A robot's body rides on folding links. The lower one is an aluminium plate, 84 mm wide and 12 thick, with a rib 8 thick and 30 high along each edge. Alone it twists too easily. Design a part that stiffens it; 20 a year, indoors.

Datum: lower joint axis (z = 0), link centreline (y = 0), robot's midplane (x = 0).
- Link plate: x 37 to 49, edges at y ±42. Ribs: x 7 to 37. M4 threads, 9 deep, in both edges at x 43, z 90, 150, 210.
- Drives of 126 mm diameter lie across the link at z 0 and 300, filling x −79 to 37.
- Twist: 40 N m along the link.
- A cable runs up behind the link at about x −28, and needs a hold halfway.
- A cloth sleeve surrounds all: stay within y ±55.

An open section resists twist only through its thickness: here about 59,000 mm⁴, so 40 N m turns a 150 mm length by 0.23 degrees. Closing it into a tube is worth far more than thickening it. A U of 2 mm sheet does that. It encloses about 86 × 67 mm and, if its ends are held square, raises the figure to roughly 1.1 million mm⁴, or 0.012 degrees if the screws do not slip.

A plain U misses that: both its ends are open, so it skews as the plate twists. The shear across its back, 40,000 / (2 × 5,760) × 86 = 300 N, has only the sideways bending of the 2 mm flanges to hold it, and the link still turns by about 0.2 degrees. So each end has a 2 mm wall, bent in from the back as far as x 5 and joined to each flange by a tab with two 3.2 mm rivets. Each flange also has M4 screws into the rib at x 14, z 85 and 215. The link's designer is asked for M4 threads to match, through both 8 mm ribs.

At each end that leaves 15 mm of flange to bend, from rivet to screw. Taking strips 25 mm wide, held square at both edges, the two flanges resist with 2 × 12 × 70,000 × 16.7 / 15³ = 8,300 N/mm. The 300 N then shifts the back by 0.036 mm. It also bends the two tabs, 22 mm wide and 9 mm from wall to rivets, which resist with 2 × 3 × 70,000 × 14.7 / 9³ = 8,500 N/mm and give another 0.035 mm. Over the U's depth of 67 mm, both together add 0.06 degrees. In all the link turns by about 0.07 degrees, a third of what it does alone.

The U is laser-cut and bent from 5052-H32, which takes the 3 mm inner radius. The end walls are bent last, so that their tabs slide in between the flanges. Its flanges lie on the link's edges and its back stands at x −25, leaving the cable its place. It runs from z 75 to 225, 12 mm clear of each drive.

The shear along each flange is 40,000 / (2 × 5,760) × 150 = 520 N, shared by five M4 screws. Two holes at mid-height take a cable tie.

CAD program (FreeCAD, mm):

```python
"""Lower link box."""

import math
import FreeCAD as App
import Part
from FreeCAD import Vector


def grid(us, vs):
    return [(u, v) for u in us for v in vs]


def both_sides(half):
    """A symmetric outline from its points on the plus side."""
    return [*half, *((-p[0], *p[1:]) for p in half[::-1] if p[0])]


LIFTER_LINK = 300
CLEAR = {4: 4.5}  # ISO 273, medium
LIFTER_X, LINK_HALF = 37, 42
SHIN_BOX, SHIN_BOX_X, SHIN_BOX_SCREWS = (75, 225), -24, (90, 150, 210)
SHIN_WALL_X, SHIN_WALL_HALF = 5, 36  # front edge of the end walls, and their half width at the bend
SHIN_TAB_X, SHIN_TAB_Y, SHIN_TAB_H = -17, LINK_HALF - 1.1, 16  # rear edge, middle and height of their tabs, which clear the flanges by 0.1 until riveted
SHIN_END_Z, SHIN_RIB_SCREW_X, SHIN_RIVET_X, RIVET_HOLE = (85, 215), 14, (-11, -1), 3.3  # for 3.2 mm rivets
STRIP = {"shin": ("z", *SHIN_BOX, 2, [(LIFTER_X + 12, LINK_HALF + 1), (SHIN_BOX_X, LINK_HALF + 1), (SHIN_BOX_X, -LINK_HALF - 1), (LIFTER_X + 12, -LINK_HALF - 1)]),
         "shin walls": ("y", -SHIN_WALL_HALF, SHIN_WALL_HALF, 2, [(SHIN_WALL_X, SHIN_BOX[0] + 1), (SHIN_BOX_X, SHIN_BOX[0] + 1), (SHIN_BOX_X, SHIN_BOX[1] - 1), (SHIN_WALL_X, SHIN_BOX[1] - 1)]),
         "shin lower tabs": ("x", SHIN_TAB_X, SHIN_WALL_X, 2, both_sides([(SHIN_TAB_Y, SHIN_BOX[0] + SHIN_TAB_H), (SHIN_TAB_Y, SHIN_BOX[0] + 1)])),
         "shin upper tabs": ("x", SHIN_TAB_X, SHIN_WALL_X, 2, both_sides([(SHIN_TAB_Y, SHIN_BOX[1] - SHIN_TAB_H), (SHIN_TAB_Y, SHIN_BOX[1] - 1)]))}


def at(axis, u, v, level):
    """Point at a level along "x" (drawn in y, z), "y" (drawn in x, z) or "z" (drawn in x, y)."""
    return {"x": Vector(level, u, v), "y": Vector(u, level, v), "z": Vector(u, v, level)}[axis]


def outline(points, axis, level):
    """Face of a right-angled polygon; the third number on a point is that corner's radius."""
    corners = [at(axis, u, v, level) for u, v, r in points]
    count = len(corners)
    bends = []
    for k, corner in enumerate(corners):
        r = points[k][2]
        before = (corners[k - 1] - corner).normalize()
        after = (corners[(k + 1) % count] - corner).normalize()
        middle = corner + (before + after) * (r * (1 - math.sqrt(0.5)))
        bends.append((corner + before * r, middle, corner + after * r))
    edges = []
    for k, (start, middle, end) in enumerate(bends):
        if points[k][2]:
            edges.append(Part.Arc(start, middle, end).toShape())
        edges.append(Part.LineSegment(end, bends[(k + 1) % count][0]).toShape())
    return Part.Face(Part.Wire(edges))


def holes(diameter, centres, axis, start, end):
    return [Part.makeCylinder(diameter / 2, end - start, at(axis, u, v, start), at(axis, 0, 0, 1)) for u, v in centres]


def strip(name):
    axis, start, end, thickness, line = STRIP[name]
    points = [Vector(u, v, 0) for u, v in line]
    ways = [(b - a).normalize() for a, b in zip(points, points[1:])]
    sides = []
    for side in (1, -1):
        corners = []
        for k, point in enumerate(points):
            before, after = ways[max(k - 1, 0)], ways[min(k, len(ways) - 1)]
            corner = point + Vector(0, 0, 1).cross(before + after) * (side * thickness / 2 / (1 + before.dot(after)))
            corners.append((corner.x, corner.y, 0 if before is after else thickness * (1.5 if before.cross(after).z * side > 0 else 2.5)))
        sides += corners[::side]
    return outline(sides, axis, start).extrude(at(axis, 0, 0, end - start))


part = strip("shin")
relief = SHIN_WALL_HALF + 2  # leaves a slot beside each end wall's bend
for z in SHIN_BOX:
    part = part.cut(Part.makeBox(50, 2 * relief, 12, Vector(-50, -relief, z - 6)))
for name in ("shin walls", "shin lower tabs", "shin upper tabs"):
    part = part.fuse(strip(name))
part = part.removeSplitter()

cuts = holes(CLEAR[4], grid((SHIN_RIB_SCREW_X,), SHIN_END_Z), "y", -50, 50)  # into the link's ribs
cuts += holes(RIVET_HOLE, grid(SHIN_RIVET_X, SHIN_END_Z), "y", -50, 50)  # through flange and tab
cuts += holes(CLEAR[4], grid((LIFTER_X + 6,), SHIN_BOX_SCREWS), "y", -50, 50)
cuts += holes(CLEAR[4], grid((-6, 6), (LIFTER_LINK / 2,)), "x", -50, 0)  # cable tie
for hole in cuts:
    part = part.cut(hole)

result = part.removeSplitter()
Part.show(result)
```
